- The foot of a window frame on a toy car's belt line; on two of the four windows it swings with the door.
- Datum: on the axis of a horizontal friction pin running fore and aft (shank 4.7, ribs 4.98, lip 5.5 mm), 4 mm behind the middle of its 1.5 mm thick collar. The frame leans 15° about it and must hold that lean.
- Upward from the datum, square to the pin: a cross axle, 4.8 mm across with 1.8 mm arms. It starts at 4.2 mm, perhaps with a 0.5 mm stub on its end. The next piece on it begins at 12.1 mm.
- In front, a fixed face stands 4.1 mm from the datum.
- On the two windows that don't swing, the pin is a long one, with a 5.1 mm ridge here in place of the lip. It runs on through the part into an eye, whose face stands 4.1 mm behind the datum.
- The door's upright hinge axis lies 32 mm ahead of the datum. A fixed post behind has its face 36.1 mm from that axis, and the part must swing past it.
- Load: 5 N from a finger, 24 mm up the frame.
- 240,000 a year, for dry use.

The swing past the post sets the hub's thickness. The block system's normal 7.8 mm would put the hub's rear corner √(35.9² + 3.7²) = 36.09 mm from the hinge, against a post at 36.1 mm. At 7.4 mm the corner passes at 35.9 mm and clears by 0.2 mm.

The hub is 7.4 mm in diameter with a counterbored 4.9 mm hole, so the pin's ribs grip it and hold the lean. One round arm, 7.2 mm thick, rises to 11.9 mm. Its cross hole grips two tips of the axle by 0.06 mm and is clear elsewhere. The hole's floor at 3.6 mm leaves 0.6 mm for the stub.

A finger's 120 N mm gives about 4 MPa in the arm, so ABS is ample. It is injection moulded: the halves shape the hub and its hole, and a single slide forms the bore of the arm.

The model, in build123d:

```python
"""End connector. Its hub is a little thin, so that it swings past the door post.

The origin is the datum, in the middle of the hub; x runs up the arm, and z along the pin toward the rear.
"""

import math
from functools import cache
from build123d import *

PITCH = 8.0
PLAY = 0.2  # between neighbouring blocks
GRIP = 0.08  # interference of studs between a block's walls, of friction pins' ribs and of clips, which all give
SNUG = 0.06  # interference in closed bores: cross holes, bar bores, round sockets
EASE = 0.08  # clearance of a cross hole or bar bore beside its two gripping lands
DRAFT = 0.6
GATE_ROOM = 0.6  # in front of a gate, whose stub stands up to 0.5 proud
HOLE = 4.9
COUNTERBORE = 6.2
HOLE_LAND = 6.2  # length of a pin hole between its counterbores
BEAM_WIDTH = 7.4
BEAM_THICK = PITCH - PLAY
PIN = HOLE + GRIP  # over a friction pin's ribs
PIN_LIP = 5.5
AXLE = 4.8
AXLE_ARM = 1.8
LEAD_IN = 0.4
BAR = 3.2
CONNECTOR = 7.6  # round connectors
CONNECTOR_REACH = 1.5 * PITCH - PLAY / 2
CROSS_FLOOR = PITCH / 2 + PLAY - GATE_ROOM  # of an arm's cross hole, from the hub: clear of the gate on an axle's end
LIP_WINDOW = (1.8, 5.6)  # lets a pin's lip spring out inside a long bore
KNEE = 135
STRUT = 6.4
LOW = (Align.CENTER, Align.CENTER, Align.MIN)


def flare(depth, angle=DRAFT):
    """How far a drafted wall moves over that depth."""
    return depth * math.tan(math.radians(angle))


def turned(*profile):
    """A solid of revolution about z, from (radius, z) corners."""
    with BuildPart() as part:
        with BuildSketch(Plane.XZ):
            Polygon(*profile, align=None)
        revolve(axis=Axis.Z)
    return part.part


def rectangle(x0, x1, y0, y1, radius=0.0):
    with BuildSketch() as plan:
        with Locations(((x0 + x1) / 2, (y0 + y1) / 2)):
            RectangleRounded(x1 - x0, y1 - y0, radius) if radius else Rectangle(x1 - x0, y1 - y0)
    return plan.sketch


@cache
def pin_hole(below=PITCH / 2, above=PITCH / 2):
    """A pin hole along z, counterbored at both ends and drafted from its middle."""
    land, bore, seat = HOLE_LAND / 2, HOLE / 2, COUNTERBORE / 2
    ends = [[(bore + flare(land), way * land), (seat, way * land), (seat + flare(far - land), way * far), (0, way * far)] for way, far in ((-1, below), (1, above))]
    return turned(*ends[0][::-1], (bore, 0), *ends[1])


@cache
def edge_hole(counterbore=COUNTERBORE):
    """A pin hole that one slide forms: counterbored at +z, open into a hollow at -z."""
    land, bore, seat = HOLE_LAND / 2, (PIN - GRIP) / 2, counterbore / 2
    return turned((0, -land - 0.3), (bore, -land - 0.3), (bore, land), (seat, land), (seat, PITCH / 2), (0, PITCH / 2))


@cache
def cross(grow=0.0):
    """The section of a cross axle."""
    with BuildSketch() as section:
        Rectangle(PITCH, AXLE_ARM + grow)
        Rectangle(AXLE_ARM + grow, PITCH)
        Circle((AXLE + grow) / 2, mode=Mode.INTERSECT)
    return section.sketch


@cache
def sprung_bore(diameter):
    """Grips on two opposite lands, toward y, and is clear elsewhere, so that the ring round it springs oval."""
    with BuildSketch() as section:
        Circle((diameter + EASE) / 2)
        Rectangle(AXLE_ARM + EASE, PITCH, mode=Mode.SUBTRACT)
        Circle((diameter - SNUG) / 2)
    return section.sketch


@cache
def cross_hole(length=PITCH):
    """Grips two tips of an axle, or a bar between two corners; the flanks are clear and carry the torque."""
    with BuildPart() as hole:
        with BuildSketch():
            add(cross(EASE))
            add(sprung_bore(AXLE), mode=Mode.INTERSECT)
            add(sprung_bore(BAR), rotation=45)
        extrude(amount=length / 2, both=True)
    return hole.part


def along_arm(angle):
    """A plane whose z runs out along a connector's arm."""
    return Plane((0, 0, 0), x_dir=(0, 0, 1), z_dir=Vector(1, 0).rotate(Axis.Z, angle))


def lip_window():
    """Lets a pin's lip spring out in an arm along x; the face that it catches on stays square."""
    far = PITCH - HOLE_LAND / 2
    with BuildPart() as window:
        extrude(rectangle(far - LIP_WINDOW[0] / 2 - PLAY, far, -LIP_WINDOW[1] / 2, LIP_WINDOW[1] / 2), amount=PITCH / 2, both=True, taper=-DRAFT)
        split(bisect_by=Plane.YZ.offset(far), keep=Keep.BOTTOM)
    return window.part


def connector(*arms, thick=BEAM_THICK):
    """A hub with a pin hole along z, and round arms (angle, "+" for an axle, "o" for a pin or "." for one that ends in a bar)."""
    with BuildPart() as part:
        with BuildSketch():
            Circle(BEAM_WIDTH / 2)
        extrude(amount=thick / 2, both=True, taper=DRAFT)
        for angle, kind in arms:
            with Locations(along_arm(angle)):
                Cylinder({"+": BEAM_WIDTH - PLAY, "o": CONNECTOR, ".": STRUT}[kind] / 2, CONNECTOR_REACH, align=LOW)
        add(pin_hole(), mode=Mode.SUBTRACT)
        for angle, kind in arms:
            with Locations(along_arm(angle) * Pos(0, 0, PITCH)):
                if kind == ".":
                    add(bar(PITCH + PITCH / 2))
                else:
                    add(cross_hole(2 * (PITCH - CROSS_FLOOR)) if kind == "+" else edge_hole(PIN_LIP + PLAY), mode=Mode.SUBTRACT)
            if kind == "o":
                add(lip_window(), rotation=(0, 0, angle), mode=Mode.SUBTRACT)
    return part.part


CONNECTORS = {"Straight connector": ((0, "o"), (180, "o")), "End connector": ((0, "+"),), "Elbow connector": ((180, "+"), (270, "+")), "Knee connector": ((0, "+"), (KNEE, "."))}


def bar(length):
    with BuildPart() as rod:
        Cylinder(BAR / 2, length, align=LOW)
        chamfer(rod.edges().filter_by(GeomType.CIRCLE), LEAD_IN - PLAY / 2)
    return rod.part


result = connector(*CONNECTORS["End connector"], thick=BEAM_WIDTH)
```
